People open this chest by reaching under the front edge of its lid. The cabinet needs a finger recess there, at least 280 mm wide and 25 mm deep, that also covers the raw sheet edges round it. The lid's own grip above is 312 mm wide.

The cabinet's front is upright; its top slopes up 10° toward the back from the front edge. A notch 324 mm wide is cut in both, 34 mm down the front and 29 mm back along the top. Over a width of 401 mm the front sheet's edge is lowered by 2 mm. Two 4.2 mm tapping screws go into the top, 178 mm either side of centre and 20 mm back. Hands press on the part daily, and it is wiped with detergent and 70% ethanol. Four hundred a year are needed.

The part wraps over an edge, dips into a notch and is touched all day, which suits one ABS moulding with a nominal 4 mm wall. A front plate about 404 mm wide covers the notch by 40 mm at each side. Ears lie back on the sloping top and take the two screws. A plate of 400 mm would miss the ends of the lowered front edge, which is 401 mm wide, and show about 0.5 mm of raw edge at each side; this one laps them by about 1.5 mm. The inside corner between plate and ears is cut square over the last 2 mm at each end, because its radius would foul the front sheet where that stands at its full height. The cut leaves 0.4 mm above the sheet, enough for its paint.

The recess is 312 mm wide, to line up with the lid's grip, and 27 mm deep from the face. Its outside, 320 mm wide, leaves 2 mm to the notch at each end.

The mould opens front to back, without slides, which keeps it affordable for 400 a year. The recess has 3° of draft, and the 10° slope frees the ears. Only the screw holes lie across that direction, so they are drilled afterwards. The recess's lower back edge is rounded 15 mm; the other inside corners have 2 mm radii, half the wall, but for the square ends. The outside corner between face and ears is rounded 4 mm, which holds the wall there to 4.6 mm and leaves 3.6 mm at the square ends; a fully even wall would take 6 mm.

CAD program (build123d, mm):

```python
"""Handle surround."""

from math import cos, radians, tan
from build123d import *

SIDES = (-1, 1)
TO_FRONT = Rot(90, 0, 0)
CLEAR = {3: 3.4, 4: 4.5, 5: 5.5, 6: 6.6, 8: 9}
HALF_D = 370
FRONT_TOP = 830
SLOPE = 10
RISE = tan(radians(SLOPE))
RIM = Location((0, 0, FRONT_TOP + HALF_D * RISE), (SLOPE, 0, 0))
CX = -140
DRAFT = 3
GRIP_W = 312
SURROUND_W, SURROUND_DROP, SURROUND_SAG, SURROUND_T, SURROUND_DEEP = 400, 63, 14, 4, 40
SCOOP_DROP, SCOOP_DEEP, SURROUND_SCREWS = 28, 23, [(CX + s * 178, -356) for s in SIDES]
SURROUND_R = SURROUND_T / 2


def scoop(width, height, depth, radius, corner=0):
    """A drafted recess, depth below z = 0 and rounded toward -y. corner: the radius where its ends meet floor and back."""
    with BuildPart() as body:
        with BuildSketch():
            Rectangle(width, height, align=(Align.CENTER, Align.MIN))
        extrude(amount=-depth, taper=DRAFT)
        fillet(body.edges().group_by(Axis.Z)[0].sort_by(Axis.Y)[0], radius)
        if corner:
            fillet(body.edges().group_by(Axis.Z)[0].filter_by(Axis.Y), corner)
    return body.part


def surround_parts():
    """The surround's outline, the scoop behind it and all that lies above the rim. z = 0 is the cabinet's front, y = 0 its top edge."""
    half = SURROUND_W / 2 + 3  # about 404 wide at the cabinet's front, to lap the ends of its lowered edge
    with BuildPart() as blank:
        with BuildSketch(Plane.XY.offset(-SURROUND_DEEP)) as face:
            with BuildLine():
                ThreePointArc((-half, -SURROUND_DROP - 1), (0, -SURROUND_DROP - SURROUND_SAG - 1), (half, -SURROUND_DROP - 1))
                Polyline((half, -SURROUND_DROP - 1), (half, 30), (-half, 30), (-half, -SURROUND_DROP - 1))
            make_face()
            fillet(face.vertices().group_by(Axis.Y)[0], 10)
        extrude(amount=SURROUND_DEEP + SURROUND_T, taper=1.5)
    back = Pos(0, -SCOOP_DROP - SURROUND_T) * scoop(GRIP_W + 2 * SURROUND_T, 80, SCOOP_DEEP + SURROUND_T, 15 + SURROUND_T, SURROUND_R + SURROUND_T)
    over = Pos(0, 0.3) * Rot(SLOPE, 0, 0) * Box(2 * SURROUND_W, 100, 200, align=(Align.CENTER, Align.MIN, Align.CENTER))
    return blank.part, back, over


SURROUND_AT = Pos(CX, -HALF_D, FRONT_TOP) * TO_FRONT
SURROUND_FIX = [RIM * Pos(x, u, SURROUND_T + 0.3) for x, u in SURROUND_SCREWS]
drilled = True

blank, back, over = surround_parts()
with BuildPart() as surround:
    add(blank)
    split(bisect_by=Plane.XY)
    add(blank & over)
    add(back)
    fillet([e for e in surround.edges() if e.is_interior], SURROUND_R)
    add(Pos(0, SURROUND_T / cos(radians(SLOPE))) * over, mode=Mode.SUBTRACT)
    with Locations((0, -SCOOP_DROP - 0.2, SURROUND_T + 1)):
        add(scoop(GRIP_W + 0.4, 80, SCOOP_DEEP + SURROUND_T + 1, 15, SURROUND_R), mode=Mode.SUBTRACT)
    front, ears = (surround.faces().filter_by(plane).sort_by(Axis(plane.origin, plane.z_dir))[-1] for plane in (Plane.XY, Plane.ZX.rotated((SLOPE, 0, 0))))
    fillet([e for e in front.edges() + ears.edges() if abs(e.center().X) < SURROUND_W / 2 - SURROUND_T and min(e.center().Y, e.center().Z) > SURROUND_T - SURROUND_DEEP],
           SURROUND_T)  # the outsides of the same corners, so that the wall thickens only a little there
    with Locations(*[(s * (SURROUND_W / 2 + 5), 0.7, 0.2) for s in SIDES]):  # square ends of the inside corner, clear of the full-height sheet and its paint
        Box(10, 2.7, 3, align=(Align.CENTER, Align.MAX, Align.MAX), mode=Mode.SUBTRACT)
    if drilled:
        with Locations(*[SURROUND_AT.inverse() * at for at in SURROUND_FIX]):
            Cylinder(CLEAR[4] / 2, 3 * SURROUND_T, mode=Mode.SUBTRACT)

result = surround.part
```
